Behind a small built-in motor in a robot's wrist, this piece closes the motor's housing, holds the rear bearing and carries the brake. Datum is the housing's end face, with depth counted away from the motor. The housing has a 50 mm bore and four M2 threads on a 54.5 mm circle at 45°; the wrist leaves 60 mm round it.

The bearing is 21 mm across and 5 wide and starts 1 mm on the motor's side of the datum. Its outer ring must slide, pushed by a wave washer that needs 1.8 mm. The brake seats at depth 7: it has a spigot 20.96 mm across and 1.2 high, and three M2 screws on a 32 mm circle at 60°, 180° and 300°, which reach in 4 mm. It holds 0.3 N m. The motor's 8.4 mm square socket passes through at 270°, 23.5 mm from the axis. Speed is up to 6,000 rpm, and we build 1,000 a year.

Rotor, bearing and brake must share one axis at 6,000 rpm, so the spigot and the bearing's seat are turned in one chucking, from 6061 aluminium.

One plain bore of 21.04 mm runs right through. It gives the bearing 0.04 mm to slide in, and the brake's spigot centres itself in the same bore from behind. Its 8 mm length is just used up: 5 for the bearing, 1.8 for the washer and 1.2 for the spigot.

The disc is 7 mm thick and 59.7 across, inside the 60 mm limit. A 49.88 mm spigot, 2 mm high, finds the housing's bore. Its 0.12 mm of play there could leave it 0.06 mm off the axis, so one chucking alone doesn't centre the shield. The bearing does, to 0.02 mm, on the shaft that the reducer locates: tighten the four housing screws only once the bearing is in its seat. The brake's M2 threads go through 8 mm of metal; holding 0.3 N m at 16 mm radius puts only 0.3 / (3 × 0.016) = 6.25 N on each screw.

The socket's window is 9.8 by 11.4 mm with rounded corners. It leaves 1.25 mm of rim outside its corners, which is thin, but the four screws stand well away from it.

The part in CadQuery (millimetres):

```python
"""Small end shield. z = 0 is the reducer's seat, beyond the motor, and z points toward it.
The housing's end face, the datum, lies at z = -35, and depth runs toward -z. Angles run counter-clockwise as seen from the motor."""

import cadquery as cq

SLIP = 0.04  # off the shaft of a pilot
HOUSING_PLAY = 0.12  # off a motor housing in its link, and off the spigot of its end shield
LEAD_IN = 0.5

d = 50
cup_d = 60
cup_end = -35
bearing = 21
shield_depth = 7
shield_pcd = 54.5
shield_m = 2
brake_pcd = 32
brake_m = 2
side, radius = 8.4, 23.5  # the stator's socket

brake_top = cup_end - shield_depth
bearing_top = cup_end + 1
spigot_top = cup_end + 2

race = bearing + SLIP  # bored through: the reducer locates the shaft, so the outer ring slides, and the brake is centred behind it

# A profile of (diameter, z) turned about z
profile = [
    (cup_d - 0.3, cup_end),
    (cup_d - 0.3, brake_top),
    (race + 0.6, brake_top),
    (race, brake_top + 0.3),
    (race, bearing_top - LEAD_IN),
    (race + 1, bearing_top),
    (d - 6, bearing_top),
    (d - 6, spigot_top),
    (d - 1, spigot_top),
    (d - HOUSING_PLAY, spigot_top - LEAD_IN),
    (d - HOUSING_PLAY, cup_end),
]
shield = (
    cq.Workplane("XZ")
    .polyline([(diameter / 2, z) for diameter, z in profile])
    .close()
    .revolve(360, (0, 0, 0), (0, 1, 0))
)

floor = cq.Workplane("XY", origin=(0, 0, brake_top))
shield_screws = (
    floor.polarArray(shield_pcd / 2, 45, 360, 4)
    .circle((shield_m + 0.3) / 2)
    .extrude(cup_end - brake_top)
)
brake_screws = (
    floor.polarArray(brake_pcd / 2, 60, 360, 3)
    .circle(brake_m / 2)
    .extrude(bearing_top - brake_top)
)

# Where that socket passes the end shield
post_window = (
    floor.center(0, -radius)
    .rect(side + 3, side + 1.4)
    .extrude(spigot_top - brake_top)
    .edges("|Z")
    .fillet(2.5)
)

result = shield.cut(shield_screws).cut(brake_screws).cut(post_window)
```
